Loose accessories for a router table, up to 5 kg, need a home on its front left leg. This part is the front half of that rack. The leg is 40 mm square. Measure sideways from the leg's axis and up from the rack's lower edge. A plate behind the leg clamps to yours with M5 screws at 24.5 mm either side, 8 and 38 mm up. That plate has its own arm, reaching 149 mm to the left with a tip 51 mm high; long things lie across both arms and must not roll off. Small tools need a flat place about 80 x 40 mm in front. Assume 50 N at the far end or on the edge of the flat place. The workshop is damp and dusty. Quantity: 1,500 a year.

One blank of 3 mm S355, laser cut, folded and powder coated, gives the clamp plate, arm and shelf. The 5.5 mm holes leave the M5 screws 2 mm clear of the leg.

The arm reaches 149 mm, and its rounded tip rises to 51 mm to match the one behind. It is 40 mm deep beside the clamp, where 50 N at the tip gives 50 x 114 / 800 = 7 MPa. Further out its lower edge slopes up.

The shelf is 88 mm wide and stands 46 mm forward, folded from the arm's upper edge. A load on its rim twists the arm: 3 x 50 x 46 / (40 x 3²) = 19 MPa, which is low for this steel. Two tabs, 33 mm wide, fold forward from the clamp plate's upper and lower edges, with relief slots beside their bends.

The model, in FreeCAD:

```python
"""Storage bracket."""

import FreeCAD as App
import Part
from FreeCAD import Vector

CLEAR = {3: 3.4, 4: 4.5, 5: 5.5, 6: 6.6, 8: 9}  # clearance holes
SIDES = (-1, 1)
SHEET, BEND_R, RELIEF = 2, 2, 3
RACK_H = 46
RACK_W = 60
RACK_REACH = 149
RACK_KNEE = 116
RACK_T, RACK_R = 3, 2.5
RACK_HOLES = [(x, z) for x in (-24.5, 24.5) for z in (8, 38)]
RACK_TIP = 10
RACK_TIP_TOP = 51
RACK_TIP_LOW = 26
FRONT_ARM = 40
SHELF_X, SHELF_W, SHELF_OUT, TAB_W, TAB_OUT = -88, 88, 46, 33, 36


def prism(points, direction):
    """Closed polygon extruded along direction."""
    return Part.Face(Part.makePolygon(points + points[:1])).extrude(direction)


def upright_slot(x, z, length, width):
    """Upright slot through the plate thickness, centred at x, z."""
    r = width / 2
    h = length / 2 - r
    a, b = Vector(x + r, 0, z + h), Vector(x - r, 0, z + h)
    c, d = Vector(x - r, 0, z - h), Vector(x + r, 0, z - h)
    outline = [
        Part.Arc(a, Vector(x, 0, z + h + r), b),
        Part.LineSegment(b, c),
        Part.Arc(c, Vector(x, 0, z - h - r), d),
        Part.LineSegment(d, a),
    ]
    wire = Part.Wire([g.toShape() for g in outline])
    return Part.Face(wire).extrude(Vector(0, -RACK_T, 0))


def fillet_at(shape, radius, midpoints):
    """Fillet the edges that have the given midpoints."""
    edges = [e for e in shape.Edges if any(e.CenterOfMass.distanceToPoint(p) < 0.01 for p in midpoints)]
    return shape.makeFillet(radius, edges)


def rack_arm(top):
    """Storage arm: clamp plate, sloping arm and upturned tip."""
    outline = [(RACK_W / 2, 0), (RACK_W / 2, RACK_H), (-RACK_W / 2, RACK_H), (-RACK_W / 2, top),
               (-RACK_REACH, top), (-RACK_REACH, RACK_TIP_LOW), (-RACK_KNEE, 0)]
    arm = prism([Vector(x, 0, z) for x, z in outline], Vector(0, -RACK_T, 0))
    arm = fillet_at(arm, 4, [Vector(RACK_W / 2, -RACK_T / 2, z) for z in (0, RACK_H)])
    tip = upright_slot(RACK_TIP / 2 - RACK_REACH, RACK_TIP_TOP - RACK_TIP, 2 * RACK_TIP, RACK_TIP)
    bolts = [Part.makeCylinder(CLEAR[5] / 2, RACK_T, Vector(x, 0, z), Vector(0, -1, 0)) for x, z in RACK_HOLES]
    return arm.fuse(tip).cut(bolts)


def flap(x, w, out, z, corner):
    """Folded flap with its outer face at height z and rounded free corners."""
    up = 1 if z > RACK_H / 2 else -1
    inner = z - up * RACK_T
    root = (z - up * RACK_T / 2 + RACK_H / 2) / 2
    profile = [(0, root), (0, z), (-out, z), (-out, inner), (-RACK_T, inner), (-RACK_T, root)]
    body = prism([Vector(x - w / 2, y, h) for y, h in profile], Vector(w, 0, 0))
    body = fillet_at(body, bend, [Vector(x, 0, z)])
    body = fillet_at(body, RACK_R, [Vector(x, -RACK_T, inner)])
    return fillet_at(body, corner, [Vector(x + s * w / 2, -out, (z + inner) / 2) for s in SIDES])


bend = RACK_T + RACK_R
flaps = [(SHELF_X, SHELF_W, SHELF_OUT, RACK_H, 2), (0, TAB_W, TAB_OUT, RACK_H, 6), (0, TAB_W, TAB_OUT, 0, 6)]

# room for the tab bends, with a relief slot on either side
tab_gaps = [Part.makeBox(TAB_W, RACK_T, 2 * bend, Vector(-TAB_W / 2, -RACK_T, z - bend)) for z in (0, RACK_H)]
reliefs = [
    upright_slot(s * (TAB_W + RELIEF) / 2, z, 2 * (SHEET + BEND_R + RELIEF), RELIEF)
    for s in SIDES for z in (0, RACK_H)
]

bracket = rack_arm(FRONT_ARM).cut(tab_gaps).cut(reliefs)
for x, w, out, z, corner in flaps:
    bracket = bracket.fuse(flap(x, w, out, z, corner))

result = bracket.removeSplitter()
Part.show(result)
```
